This is the fixed, upright axle on which a belt axis's idler pulley turns. The pulley runs on two 686 bearings (6 × 13 × 5 mm), and the axle stands in a yoke with a jaw below and a jaw above.

Heights are from the axis's mounting face. The lower jaw spans 7 to 22 mm, the upper one 44.15 to 54.4 mm; one 6 mm bore runs through both. The bearings' middles are at 26 and 40 mm. An M4 set screw comes in from the side of the upper jaw, at 49 mm. A thin steel strip lies at 55 mm, right above, and nothing may touch it.

Each belt run pulls with 137 N, so the pulley loads the axle with 274 N, always from the same side. The axle must neither turn nor drop, and it has to slide out when the bearings are changed. It works in clean air drawn through the axis, at 0 to 40 °C. Make 600 a year.

A plain pin carries the pulley, provided it stays put and clears the strip. It is turned from 303 stainless and ground to 6 mm. It needs no plating, which would upset the fit in the bearings.

The axle is 42 mm long and stands from 12 to 54 mm. That gives about 10 mm of support in each jaw and keeps its top 1 mm under the strip. Chamfers of 0.5 mm lead it through jaws, spacers and bearings.

Each bearing passes on 137 N, at most 4.15 mm from the nearest jaw. The bending stress is 137 × 4.15/21.2 = 27 MPa, so 6 mm is ample.

A flat 0.5 mm deep and 5 mm long, centred 37 mm from the lower end, takes the set screw. The flat stops the axle from turning and, because it is sunk, its ends stop it from dropping. It lies wholly inside the upper jaw, away from the bent length.

CAD program (build123d, mm):

```python
"""Idler axle, built up from its lower end, which stands 12 mm above the mounting face.

The set screw bears in its sunk flat, so that it can neither turn nor drop.
"""

from build123d import *

LEAD_IN = 0.5  # chamfer of both ends
IDLER_AXLE_D = 6
IDLER_AXLE_Z = (12, 54)
AXLE_FLAT = 0.5
AXLE_FLAT_L = 5
AXLE_SCREW_Z = 49
ON_FACE = (Align.CENTER, Align.CENTER, Align.MIN)


def pad(xs, ys, zs, mode=Mode.ADD):
    with Locations(Vector(*(sum(span) / 2 for span in (xs, ys, zs)))):
        Box(*(abs(b - a) for a, b in (xs, ys, zs)), mode=mode)


def notch(xs, ys, zs):
    pad(xs, ys, zs, Mode.SUBTRACT)


def about(half, middle=0):
    return middle - half, middle + half


with BuildPart() as axle:
    Cylinder(IDLER_AXLE_D / 2, IDLER_AXLE_Z[1] - IDLER_AXLE_Z[0], align=ON_FACE)
    chamfer(axle.edges().filter_by(GeomType.CIRCLE), LEAD_IN)
    notch(about(IDLER_AXLE_D), (IDLER_AXLE_D / 2 - AXLE_FLAT, IDLER_AXLE_D), about(AXLE_FLAT_L / 2, AXLE_SCREW_Z - IDLER_AXLE_Z[0]))

result = axle.part
```
